A toothed belt is lifted round a drive pulley by two idlers that press on its smooth back. You design the idler.

Measure from the plate that carries its axle:
- Bearings: two sealed ball bearings, 12 x 28 x 8 mm, side by side from 6 to 22 mm. Inner rings are 17.1 mm outside; the axle's collar in front of them is 16 mm.
- A circlip goes on along the axle at 22.1 mm and needs room for pliers.
- Belt: 20 mm wide, middle at 14 mm. Its steel cords allow no back bend under 40 mm diameter.
- Room round the axis: pulley flange at 20.85 mm, guide block at 21.4 mm. The next surface is 28 mm from the plate.

Belt pull reaches 1300 N at one drive's peak and turns through 85 degrees, so the idler sees about 1750 N. Belt speed is up to 1.2 m/s, reversing every few seconds. Yearly need: 1200.

The cords want at least 40 mm and the pulley's flange allows no more than 41.7, so the diameter is 40. The face is plain and 22 mm wide, 1 mm more than the belt on each side, and stands from 3 to 25 mm off the plate.

I turn it from 6061 bar. Running face and bearing seat are cut in one chucking, so they run true to each other; then it is faced to length. The seat is 27.98 mm, a press fit for the 28 mm outer rings. A 3 mm lip stops the first ring. Its 25 mm bore clears the inner ring and the collar.

The seat is 19 mm deep for 16 mm of bearings. The last 3 mm leave the circlip inside the bore, open to pliers from the end. The wall under the belt is 6 mm.

CAD program (FreeCAD, mm):

```python
"""Idler. z = 0 is the lip's end, 3 mm off the plate, and z runs away from the plate."""

import FreeCAD as App
import Part
from FreeCAD import Vector

IDLER_D = 40
IDLER_W = 22
IDLER_LIP = 3
IDLER_LIP_D = 25
IDLER_BEARING = (12, 17.1, 28, 8)  # 6001: bore, inner ring, outside, width
IDLER_SEAT = IDLER_BEARING[2] - 0.02  # N7


def turned(points):
    """A body of revolution about z through (diameter, z)."""
    section = [Vector(d / 2, 0, z) for d, z in points]
    face = Part.Face(Part.makePolygon(section + section[:1]))
    return face.revolve(Vector(0, 0, 0), Vector(0, 0, 1), 360)


seat = IDLER_SEAT
idler = turned([(IDLER_LIP_D, 0), (IDLER_D, 0), (IDLER_D, IDLER_W - 0.5), (IDLER_D - 1, IDLER_W), (seat + 1, IDLER_W),
                (seat, IDLER_W - 0.5), (seat, IDLER_LIP), (IDLER_LIP_D, IDLER_LIP)])

result = idler
Part.show(result)
```
